A reed sensor on our water monitor tells the controller that the tilt is near its end. It needs a mount that keeps it 2.5 mm from a turning ring.

Use the centre of the housing's flat face as datum, x across and y along the housing's axis. Two M5 threads, in holes drilled 11 deep, lie at (25, 16) and (25, −16). The sensor is an M8 × 1 threaded barrel, 38 long, with one thin nut 13 across flats. Its axis stands square to the face at (22, −41), which is off the housing's edge at y = −27. Its tip must reach 28 past the face toward the ring and be adjustable. Leave the recess from x = 37.5 outward uncovered.

There is no load beyond vibration and knocks. Rain and spray; 300 a year.

Both screws and the sensor lie almost in one line, so a flat strip does the job: 22 × 76 mm, laser cut from 5 mm 5052-H32, tumbled and painted for the weather. There is nothing to bend.

The sensor's hole is tapped M8 × 1 right through. Turning the sensor sets the 2.5 mm gap, and its nut locks it; five turns of thread keep it square. The sensor hangs 25 mm past the nearer screw, a short reach for 5 mm plate.

The strip ends at x = 35, clear of the recess, and at y = −51, which leaves 6 mm of metal beyond the sensor's hole. M5 × 12 screws get 7 mm of thread in the housing. Corners of 5 mm radius are kinder to hands and cables.

The model, in CadQuery:

```python
"""Sensor bracket. It lies on the housing's face at z = 0; Y and Z in the names are the brief's x and y."""

import cadquery as cq

FACE_HOLES = [(y, z) for y in (-25, 25) for z in (-16, 16)]  # M5 threads in the housing's face; this bracket uses the last two
FOOT_T = 5
SENSOR_Y = -22
SENSOR_Z = -41
TILT_SENSOR_Y, TAB_SCREWS = -SENSOR_Y, FACE_HOLES[2:]  # the sensor's hole lies at +22, on the side of those two threads
TAB_W, TAB_L, TAB_R, TAB_AT = 22, 76, 5, (24, -13)  # its bracket

bracket = (
    cq.Workplane("XY")
    .center(*TAB_AT)
    .rect(TAB_W, TAB_L)
    .extrude(FOOT_T)
    .edges("|Z")
    .fillet(TAB_R)
)
screw_holes = cq.Workplane("XY").pushPoints(TAB_SCREWS).circle(2.75).extrude(FOOT_T)
sensor_hole = cq.Workplane("XY").center(TILT_SENSOR_Y, SENSOR_Z).circle(4).extrude(FOOT_T)

result = bracket.cut(screw_holes).cut(sensor_hole)
```
